This part joins a mower's blade carrier to the engine's crankshaft, at 3,000 rpm and up to 12 N m, and must hold the carrier central even if one blade is lost and the other pulls sideways with 3,250 N. Below the engine's mounting face, the 22.225 mm shaft with its 3/16 inch key ends at 58 mm and is tapped 3/8-24 for a screw with a 6 mm head and a 30 x 6 mm washer; the lower face of a belt pulley that sits against the shaft's shoulder is at 31 mm, and the 8 mm thick carrier's top face at 71 mm, with a 40 mm centre hole and four 9 mm holes on a 62 mm circle. A guard with a 46 mm slot must slide past at 37 to 48 mm, neither this part nor its centre screw may hang below the carrier, and 500 a year are wanted.

Everything here is round and must run true, so the hub is turned from C45 bar in two chuckings, broached, drilled and zinc-plated.

The body fills the 40 mm between pulley and carrier, and the centre screw clamps hub and pulley together. The screw's seat lies 5 mm beyond the shaft's end, so the washer presses on the hub and not on the shaft. A 32 mm recess swallows washer and head, which end flush with the spigot, 4 mm above the carrier's underside.

The body is 40 mm in diameter and passes the guard's slot with 3 mm on each side. Below it, an 80 mm flange, 10 mm thick, gives four M8 threads their length.

A 39.96 mm spigot, 4 mm long, centres the carrier. If a blade is lost, 3,250 N on 40 x 3.5 mm, the length above the spigot's chamfer, is about 23 MPa. The bore is 22.265 mm, which gives a slip fit on the shaft.

The part in build123d (millimetres):

```python
"""Cutter hub."""

import math
from build123d import *

INCH = 25.4
FIT = 0.04  # slip fit, taken off the shaft
CRANK_D = 7 / 8 * INCH
CRANK_BORE = CRANK_D + FIT  # the engine's shaft comes at its full size, so here the play is in the bore
CRANK_KEY_W = 3 / 16 * INCH
CUTTER_FLANGE_D, CUTTER_FLANGE_T, CUTTER_BOLT_CIRCLE = 80, 10, 62
CUTTER_PILOT_D, CUTTER_PILOT_L, CUTTER_HUB_L = 40, 4, 40
CUTTER_RECESS_D, CUTTER_SEAT = 32, 8  # the crankshaft's washer lies in a recess
UP = (Align.CENTER, Align.CENTER, Align.MIN)
CUT = Mode.SUBTRACT


def polar(r, degrees):
    return r * math.cos(math.radians(degrees)), r * math.sin(math.radians(degrees))


def bolt_circle(d, count=4, start=0):
    return [polar(d / 2, start + 360 * k / count) for k in range(count)]


def outline(points, plane=Plane.XY):
    """Sketch of a polygon; a third number rounds that corner."""
    face = Face(Wire.make_polygon([p[:2] for p in points]))
    for x, y, r in (p for p in points if len(p) == 3):
        face = face.fillet_2d(r, [face.vertices().sort_by_distance((x, y, 0))[0]])
    return plane * face


def turned(points, mode=Mode.ADD, at=(0, 0)):
    """Revolves a profile of radius and height about an upright axis."""
    revolve(outline(points, Plane.XZ).moved(Pos(*at)), Axis((*at, 0), (0, 0, 1)), mode=mode)


def rounds(d, points, low, high, plane=Plane.XY, mode=Mode.ADD):
    """A pattern of cylinders square to a plane."""
    with Locations(*[plane.location * Pos(x, y, low) for x, y in points]):
        Cylinder(d / 2, high - low, align=UP, mode=mode)


def holes(d, points, low, high, plane=Plane.XY):
    rounds(d, points, low, high, plane, CUT)


def block(xs, ys, zs, radius=0, mode=Mode.ADD):
    solid = Solid.make_box(xs[1] - xs[0], ys[1] - ys[0], zs[1] - zs[0], Plane((xs[0], ys[0], zs[0])))
    add(solid.fillet(radius, solid.edges()) if radius else solid, mode=mode)


def keyway(bore, width, low, high):
    """Broached keyway toward +x."""
    block((0, keyway_top(bore, width)), (-width / 2, width / 2), (low, high), mode=CUT)


def keyway_top(bore, width):
    return round(bore / 2 + width / 2 - 0.2, 1)


# Origin in the flange's lower face
bore, body, pilot, flange, recess = CRANK_BORE / 2, CUTTER_PILOT_D / 2, (CUTTER_PILOT_D - FIT) / 2, CUTTER_FLANGE_D / 2, CUTTER_RECESS_D / 2
with BuildPart() as hub:
    turned([(bore, CUTTER_SEAT), (recess, CUTTER_SEAT), (recess, 0.5 - CUTTER_PILOT_L), (recess + 0.5, -CUTTER_PILOT_L), (pilot - 0.5, -CUTTER_PILOT_L), (pilot, 0.5 - CUTTER_PILOT_L), (pilot, 0), (flange - 0.5, 0), (flange, 0.5),
            (flange, CUTTER_FLANGE_T - 0.5), (flange - 0.5, CUTTER_FLANGE_T), (body, CUTTER_FLANGE_T, 2), (body, CUTTER_HUB_L - 0.5), (body - 0.5, CUTTER_HUB_L), (bore + 0.5, CUTTER_HUB_L), (bore, CUTTER_HUB_L - 0.5)])
    keyway(CRANK_BORE, CRANK_KEY_W, CUTTER_SEAT, CUTTER_HUB_L)
    holes(8, bolt_circle(CUTTER_BOLT_CIRCLE), 0, CUTTER_FLANGE_T)

result = hub.part
```
